- Job: holds the driven rear axle of a tracked robot out from the hull's side plate.
- Datum: the plate's outer face on the axle's line, z outboard.
- Plate: 10 mm thick, with a 50 mm bore and four 9 mm holes on a 66 mm circle, reached from inside.
- Two 6004 bearings (20 × 42 × 12) at z = 0 to 12 and 36 to 48. A sleeve keeps their inner rings apart.
- Shaft seal 25 × 42 × 7 at z = 53 to 60.
- The sprocket's hub starts at z = 66 and its middle is at 81. Outboard of the plate, nothing else comes within 80 mm of the axle's line.
- Loads at the sprocket: 1.0 kN from a 3 g bump and 0.55 kN of belt pull at right angles to it. The chain pulls 1.5 kN at z = -24.
- Mud and water outside, a dry hull inside. Liquid gasket seals the flange to the plate, and threadlocker seals the screws in their through holes.
- 100 a year.

Every working surface is round and on one axis, so I turn it from 6061 bar, from both ends. The bearings sit in 41.98 mm press seats, against a 37 mm shoulder left between them. The outer seat runs on to the end face and takes the seal as well.

A 4 mm spigot of 49.95 mm centres the carrier in the plate. The 98 mm flange is 14 mm thick, so M8 screws from inside the hull get 12 mm of thread and no head stands in the mud.

The barrel is 54 mm across and ends at z = 60, which leaves 6 mm to the sprocket's hub. The two sprocket loads add up to 1.14 kN, which puts 1.14 × 75 / 36 = 2.4 kN on the outer bearing. Where the barrel meets the flange, that bends it by 2.4 × 28 = 67 N m, or about 6 MPa, so stiffness and room for the seats set the wall, not strength.

The model, in build123d:

```python
"""Bearing carrier."""

import math
from typing import NamedTuple
from build123d import *

CARRIER_L, CARRIER_D, CARRIER_FLANGE, CARRIER_PCD, CARRIER_PILOT = 60, 54, (98, 14), 66, 50
AXLE_SEAT = 41.98
OUTER_BEARING = 36
PLATE_T = 10
THREAD = {2.5: (0.45, 2.9, 4.5), 3: (0.5, 3.4, 5.5), 4: (0.7, 4.5, 7), 5: (0.8, 5.5, 8.5), 6: (1, 6.6, 10), 8: (1.25, 9, 13)}
UP = (Align.CENTER, Align.CENTER, Align.MIN)
CUT, HERE = Mode.SUBTRACT, Location()
X, Y, Z = Vector(1, 0, 0), Vector(0, 1, 0), Vector(0, 0, 1)


def site(point, z_dir=Z, x_dir=None):
    """A place whose z points along z_dir."""
    return Location(Plane(origin=point, z_dir=z_dir, x_dir=x_dir or (Y if abs(Vector(z_dir).X) > 0.9 else X)))


def circle_of(pcd, count, z=0, way=1, start=0):
    return [Rot(0, 0, start + k * 360 / count) * site((pcd / 2, 0, z), Z * way) for k in range(count)]


def outline(*points):
    """A face through (x, y), with a radius as a third number: positive rounds that corner, negative chamfers it."""
    with BuildSketch(mode=Mode.PRIVATE) as sketch:
        with BuildLine():
            Polyline(*[p[:2] for p in points], close=True)
        make_face()
        for p in points:
            if len(p) > 2:
                corner = sketch.vertices().sort_by_distance(p[:2])[0]
                fillet(corner, p[2]) if p[2] > 0 else chamfer(corner, -p[2])
    face = sketch.face()
    return face if face.normal_at().Z > 0 else -face


def half_section(*points):
    """The outline of a turned piece, from (diameter, z), ready to revolve about z."""
    return Plane.XZ * outline(*[(p[0] / 2, *p[1:]) for p in points])


def rod(d, z0, z1, mode=Mode.ADD):
    with Locations((0, 0, z0)):
        Cylinder(d / 2, z1 - z0, align=UP, mode=mode)


class Screws(NamedTuple):
    """A set of like screws. Each site lies where the held piece meets the tapped one, its z toward the head."""
    kind: str
    d: float
    length: float
    grip: float
    sites: list
    sink: float = 0  # counterbore above the head's seat
    through: float = 0  # wall that is tapped right through
    curved: float = 0  # how far the holes run on where the faces are round
    play: float = 0  # added to the clearance hole

    def places(self, frame):
        return Locations(*[frame * s for s in self.sites])

    def clear(self, frame=HERE):
        _, hole, head = THREAD[self.d]
        with self.places(frame):
            rod(hole + self.play, -self.curved, self.grip + 0.5 * (self.kind == "flat"), CUT)
            if self.sink:
                rod(math.ceil(head + 0.5 + self.play), self.grip, self.grip + self.sink, CUT)
            if self.kind == "flat":
                depth = (2.24 * self.d - hole) / 2
                with Locations((0, 0, self.grip - depth)):
                    Cone(hole / 2, hole / 2 + depth + 0.3, depth + 0.3, align=UP, mode=CUT)

    @property
    def depth(self):
        """Of the thread: it runs on a pitch and a half past the screw's tip."""
        return self.through or round(self.length - self.grip + 1.5 * THREAD[self.d][0] + 0.05, 1)

    def tap(self, frame=HERE):
        pitch, depth = THREAD[self.d][0], self.depth
        with self.places(frame):
            rod(self.d, -depth, self.curved, CUT)
            if not self.through:
                rod(round(self.d - pitch, 2), -depth - 2 * pitch, -depth, CUT)

    def threads(self, frame=HERE):
        return [{"male": False, "d": self.d, "pitch": THREAD[self.d][0], "from": tuple((frame * s).position), "to": tuple((frame * s * Pos(0, 0, -self.depth)).position)} for s in self.sites]


CARRIER_SCREWS = Screws("cap", 8, 22, PLATE_T, circle_of(CARRIER_PCD, 4, 0, -1, 45), through=CARRIER_FLANGE[1])


def carrier_section(flange):
    d, t = flange
    return half_section((AXLE_SEAT, -4, -0.5), (CARRIER_PILOT - 0.05, -4, -0.5), (CARRIER_PILOT - 0.05, 0), (d, 0, -0.5), (d, t, -1), (CARRIER_D, t),
                        (CARRIER_D, CARRIER_L, -1), (AXLE_SEAT, CARRIER_L, -0.8), (AXLE_SEAT, OUTER_BEARING), (37, OUTER_BEARING), (37, 12), (AXLE_SEAT, 12))


with BuildPart() as carrier:
    revolve(carrier_section(CARRIER_FLANGE), Axis.Z)
    CARRIER_SCREWS.tap()

result = carrier.part
```
